- Passes the turn of a door handle to a sprung lever inside a switch. Heights are from the mounting face.
- Handle shaft: 6 mm square, entering from the front at 125 mm. An M5 set screw at 120.5 mm, in a collar of Ø12.7 bore, must reach it.
- Bearings: Ø22.2 at 76.5 to 78.8 mm, and Ø13.3 at 107 to 109 mm.
- Lever: a boss of Ø16.7 from 72 to 78.2 mm, with two jaws of 67.5° and gaps between them. The lever must be able to run about 46° ahead.
- Travel: 90° from OFF to ON and 45° back to Test. Housing stops stand 13 mm either side of the axis, at 71 to 75 mm height.
- A return spring below needs an anchor at 14 mm radius.
- A pointer must turn with it.
- Torque up to 9.1 Nm by hand. 30,000 a year.

The hub touches a shaft that leads to the operator, so an insulating moulding is right: PA6-GF30 V0, parted under the wings.

Its rear end is a Ø22 cup round the lever's boss. Inside are two dogs of 65°, which leave the lever its free play in the 112.5° gaps. At 9.1 Nm each dog carries 9,100 / (2 × 6.6) = 690 N on about 21 mm², or 33 MPa. That holds for closing and opening alike, because the 2.5 mm cored holes stand in the dogs' middle, at 132.5°, which leaves 3 mm behind each flank. In line with the wings, at 112.5°, they would leave just 0.5 mm behind the outer half of the flanks that close the switch. The inner half would then take nearly all: 9,100 / (2 × 5.7) = 800 N on about 10.6 mm², or 75 MPa.

Two wings, 34 mm across, 6 wide and 4 thick, meet the housing's stops, so the hand's push ends there and not in the lever. A 3 mm peg on one wing anchors the return spring.

The square bore is 6.15 mm at a waist 20 mm behind the front and widens to both ends, because two cores draw from it. A slide forms the 5.3 mm hole through which the set screw reaches the shaft. Three grooves in the neck key the pointer in one position.

CAD program (CadQuery, mm):

```python
"""Hub. Takes the handle's square shaft; its dogs leave the lever free to fly ahead, and turn back alone to Test."""

from math import cos, radians, sin, tan
import cadquery as cq

DRAFT = 0.6
FRONT = 125
TURN, TEST, SQUARE = 90, 45, 6.15  # the hub takes a 6 mm square shaft
SWING = 130
CRANK = 14
BOSS_D = 17
BOSS_END = 78.2
CUP_D = 22
CUP_Y = 72
JAW = (180 - TEST) / 2
WING_L, WING_W, WING_T, WING_ANGLE = 34, 6, 4, 90 + (TURN - TEST) / 2  # the hub's stop wings
PEG_D = 3
SHAFT_D = 12.6
COLLAR_D = 17
SET_Y = 120.5
BOTH = (1, -1)


def polar(r, angle):
    return r * cos(radians(angle)), r * sin(radians(angle))


def at_z(z):
    return cq.Workplane("XY", origin=(0, 0, z))


GROOVES = (0, 180, 270)
HUB_WAIST = FRONT - 20

# Stop wings, the return spring's peg and cup
wings = cq.Sketch().rect(WING_L, WING_W, angle=WING_ANGLE).vertices().fillet(0.5)
part = at_z(CUP_Y).placeSketch(wings).extrude(WING_T, taper=DRAFT)
part = part.union(
    at_z(CUP_Y).pushPoints([polar(CRANK, WING_ANGLE)]).circle((PEG_D + 0.14) / 2).extrude(-7.3, taper=DRAFT)
)
part = part.union(at_z(CUP_Y).circle(CUP_D / 2).extrude(BOSS_END + 2.5 - CUP_Y, taper=DRAFT))

# Grooved shaft; the grooves widen towards the front
shaft_l = FRONT - BOSS_END - 2.5
spread = shaft_l * tan(radians(DRAFT))
shaft = at_z(BOSS_END + 2.5).circle(SHAFT_D / 2 + 0.35).extrude(shaft_l, taper=DRAFT)
groove = (
    at_z(FRONT)
    .center((5.8 + 8) / 2, 0)
    .rect(8 - 5.8 + 2 * spread, 1.5 + 2 * spread)
    .extrude(-shaft_l, taper=DRAFT)
)
for a in GROOVES:
    shaft = shaft.cut(groove.rotate((0, 0, 0), (0, 0, 1), a))
part = part.union(shaft)

# Cup's recess, leaving two dogs
recess = BOSS_END + 0.1 - CUP_Y
recess_r = BOSS_D / 2 + 0.05
start = SWING / 2 + 1.5 * JAW - 1.2
end = SWING / 2 + JAW / 2 + 1.2 + 180
part = part.cut(at_z(CUP_Y).circle(4.6).extrude(recess, taper=DRAFT))
for a in (0, 180):
    part = part.cut(
        at_z(CUP_Y)
        .moveTo(0, 0)
        .lineTo(*polar(recess_r, a + start))
        .threePointArc(polar(recess_r, a + (start + end) / 2), polar(recess_r, a + end))
        .close()
        .extrude(recess, taper=DRAFT)
    )

# Cored holes in the dogs' middle, well behind both flanks
part = part.cut(
    at_z(CUP_Y)
    .pushPoints([polar(s * 8, SWING / 2 + JAW) for s in BOTH])
    .circle(2.5 / 2)
    .extrude(BOSS_END - CUP_Y, taper=DRAFT)
)

# Square hole, narrowest at the waist
for z in (BOSS_END, FRONT):
    half = SQUARE / 2 + abs(HUB_WAIST - z) * tan(radians(DRAFT))
    part = part.cut(at_z(z).rect(2 * half, 2 * half).extrude(HUB_WAIST - z, taper=DRAFT))

# Set screw core
part = part.cut(
    cq.Workplane("XZ", origin=(0, COLLAR_D / 2, 0))
    .center(0, SET_Y)
    .circle(5.3 / 2)
    .extrude(COLLAR_D / 2 - 2.5, taper=DRAFT)
)

result = part
```
